- Fixed, upright shaft of a wind alternator; the housing turns round it. 600 a year, outdoors.
- Datum: middle of the winding, + toward the mast (mm).
- Mast: 45 socket, 12 radial locking pin at +89, M40 × 1.5 nut thread from +137 to +171.
- Upper stay: 45 seat to −71.5, 35 seat to −89, M24 × 1.5 thread to −104.5.
- Two 45 × 19 bearings, inner faces at ±23.5; they slide on. Each has a 45 × 55 × 3 support ring, needing a stop at −20.5 and at +19.3; a wave washer, 1.2 high as fitted, lies between the lower ring and its bearing. Seals run on 45 at ±45.5 to ±49.5.
- Winding hub: 52 bore, from −15 to +16, held both ways, with a 16 × 10 × 22 key and a 52 × 2 circlip.
- Three 4 mm² leads enter at −1, opposite the key, and leave at the mast end through a grommet for a 16 hole.
- Loads: 330 N·m from hub to pin; 1,500 N sideways at −47.5.

Everything slides on from one end or the other, so the diameters fall both ways from a 57 mm collar. The hub and upper bearing come from the short end, the lower bearing from the mast end.

C45 bar is turned, ground on the seats and nickel plated against weather. Relief grooves let the grinding wheel and threading tool run out, and the support rings bridge those beside the bearings. The 35 mm seat has one at its shoulder at −71.5, where the wheel would otherwise leave a fillet in the stay's way. This groove is 2.15 mm wide and 34.4 mm in diameter. Both ends have 60° centres for grinding.

A 16 mm bore takes the grommet and stops just past the 14 mm side hole for the leads, so the upper end stays solid. Sharp edges on the side hole could cut the leads' insulation where they turn into the bore, so both its mouths are rounded to 1 mm. The bore runs 2 mm past the hole to leave room for the rounding. In the 44.4 mm relief groove, 330 N·m gives 330,000 / 16,900 = 20 MPa in torsion. The pin hole raises stress locally, with ample room left in C45.

The pin hole is blind. It is 12 mm deep to size and 12.5 mm in all, which leaves 2 mm of steel over the bore, so the pin cannot reach the leads.

The model, in FreeCAD:

```python
"""Shaft."""

from math import radians, tan
import FreeCAD as App
import Part
from FreeCAD import Vector

LEAD_IN = 0.5
BEARING_Z = 23.5
SHIM_T = 3
WAVE_GAP = 1.2
SHAFT_D = 45
STEP_D = 35
SHORT_THREAD = 24
LONG_THREAD = 40
SHORT_END, SHORT_NECK, STEP_Z, LONG_NECK, LONG_END = -104.5, -89, -71.5, 137, 171
THREAD_CHAMFER, THREAD_RELIEF_W, THREAD_RELIEF_DEPTH = 1.2, 2.5, 1.1  # room for the threading tool
PIN_D = 12
PIN_Z = 89
PIN_CORE, PIN_DEPTH, PIN_DRILLED = 11.8, 12, 12.5  # blind, with a flat floor
JOURNAL_PLAY = 0.04  # g6 once it is plated, so that stator hub, bearings and mast slide on
SEAT_D, COLLAR_D = 52, 57
GROOVE_W = 2.15
CLIP_GROOVE_D = 49
UNDERCUT = 0.3
BORE_D, BORE_END, LEAD_HOLE_D, LEAD_HOLE_Z = 16, -10, 14, -1  # the leads' way
LEAD_ROUND = 1  # on both mouths of the side hole; the bore ends clear of it
CENTRE_D, MOUTH_D = 6, 19  # 60 degree centres for grinding, the larger in the bore's mouth
KEY_W = 16
KEY_H = 10
KEY_L = 22
KEY_SUNK = 6
KEYWAY_CORNER = 4
BARREL_Z = -15
FLANGE_Z = 16
JOURNAL_D, STEP_SEAT_D, HUB_SEAT_D = (d - JOURNAL_PLAY for d in (SHAFT_D, STEP_D, SEAT_D))
SHOULDER_Z = BEARING_Z - SHIM_T
COLLAR_Z = SHOULDER_Z - WAVE_GAP
KEY_Z, KEYWAY_L = (BARREL_Z + FLANGE_Z) / 2, KEY_L + 2 * KEYWAY_CORNER


def turned(points):
    """Revolves an outline of (radius, z) about the axis."""
    outline = [Vector(r, 0, z) for r, z in points]
    face = Part.Face(Part.makePolygon(outline + outline[:1]))
    return face.revolve(Vector(0, 0, 0), Vector(0, 0, 1), 360)


def blind_hole(d, drilled):
    """A drilled hole with the drill's point, going down from z = 0."""
    point = d / 2 / tan(radians(59))
    return turned([(0, 0), (d / 2, 0), (d / 2, -drilled), (0, -drilled - point)])


def ring(outside, inside, height):
    return Part.makeCylinder(outside / 2, height).cut(Part.makeCylinder(inside / 2, height))


def shaft_long_side():
    """(radius, z) from the long end to the collar."""
    thread, journal = LONG_THREAD / 2, JOURNAL_D / 2
    return [(thread - THREAD_CHAMFER, LONG_END), (thread, LONG_END - THREAD_CHAMFER), (thread, LONG_NECK),
            (journal - LEAD_IN, LONG_NECK), (journal, LONG_NECK - LEAD_IN), (journal, COLLAR_Z),
            (COLLAR_D / 2 - LEAD_IN, COLLAR_Z), (COLLAR_D / 2, COLLAR_Z - LEAD_IN)]


def shaft_short_side():
    """(radius, z) from the short end to the collar."""
    thread, step, journal, seat = SHORT_THREAD / 2, STEP_SEAT_D / 2, JOURNAL_D / 2, HUB_SEAT_D / 2
    return [(thread - THREAD_CHAMFER, SHORT_END), (thread, SHORT_END + THREAD_CHAMFER), (thread, SHORT_NECK),
            (step - LEAD_IN, SHORT_NECK), (step, SHORT_NECK + LEAD_IN), (step, STEP_Z),
            (journal - LEAD_IN, STEP_Z), (journal, STEP_Z + LEAD_IN), (journal, -SHOULDER_Z),
            (seat - LEAD_IN, -SHOULDER_Z), (seat, 2 * LEAD_IN - SHOULDER_Z), (seat, FLANGE_Z), (COLLAR_D / 2, FLANGE_Z)]


LONG_GROOVES = [(LONG_THREAD - 2 * THREAD_RELIEF_DEPTH, LONG_NECK, THREAD_RELIEF_W),
                (SHAFT_D - 2 * UNDERCUT, COLLAR_Z, GROOVE_W)]
SHORT_GROOVES = [(SHORT_THREAD - 2 * THREAD_RELIEF_DEPTH, SHORT_NECK - THREAD_RELIEF_W, THREAD_RELIEF_W),
                 (STEP_D - 2 * UNDERCUT, STEP_Z - GROOVE_W, GROOVE_W),
                 (SHAFT_D - 2 * UNDERCUT, -SHOULDER_Z - GROOVE_W, GROOVE_W),
                 (CLIP_GROOVE_D, BARREL_Z - GROOVE_W, GROOVE_W),
                 (SEAT_D - 2 * UNDERCUT, FLANGE_Z - GROOVE_W, GROOVE_W)]

cone = tan(radians(30))
blank = turned([(0, SHORT_END + CENTRE_D / 2 / cone), (CENTRE_D / 2, SHORT_END), *shaft_short_side(), *shaft_long_side()[::-1],
                (MOUTH_D / 2, LONG_END), (0, LONG_END - MOUTH_D / 2 / cone)])
grooves = [ring(COLLAR_D, d, width).translated(Vector(0, 0, z)) for d, z, width in LONG_GROOVES + SHORT_GROOVES]
bore = blind_hole(BORE_D, LONG_END - BORE_END).translated(Vector(0, 0, LONG_END))
body = blank.cut([*grooves, bore])

pin_start = Vector(SHAFT_D / 2, 0, PIN_Z)
body = body.cut(Part.makeCylinder(PIN_D / 2, PIN_DEPTH, pin_start, Vector(-1, 0, 0)))
body = body.cut(Part.makeCylinder(PIN_CORE / 2, PIN_DRILLED, pin_start, Vector(-1, 0, 0)))
body = body.cut(Part.makeCylinder(LEAD_HOLE_D / 2, SEAT_D, Vector(0, 0, LEAD_HOLE_Z), Vector(-1, 0, 0)))

# Both mouths of the side hole are rounded, so that no edge cuts the leads
mouths = [e for f in body.Faces if isinstance(f.Surface, Part.Cylinder) and abs(f.Surface.Radius - LEAD_HOLE_D / 2) < 0.01
          for e in f.Edges if e.BoundBox.YLength > 1]
body = body.makeFillet(LEAD_ROUND, mouths)

keyway = Part.makeBox(KEY_H, KEY_W, KEYWAY_L, Vector(SEAT_D / 2 - KEY_SUNK, -KEY_W / 2, KEY_Z - KEYWAY_L / 2))
corners = [e for e in keyway.Edges if abs(e.BoundBox.XLength - KEY_H) < 0.01]
body = body.cut(keyway.makeFillet(KEYWAY_CORNER, corners))

result = body.removeSplitter()
Part.show(result)
```
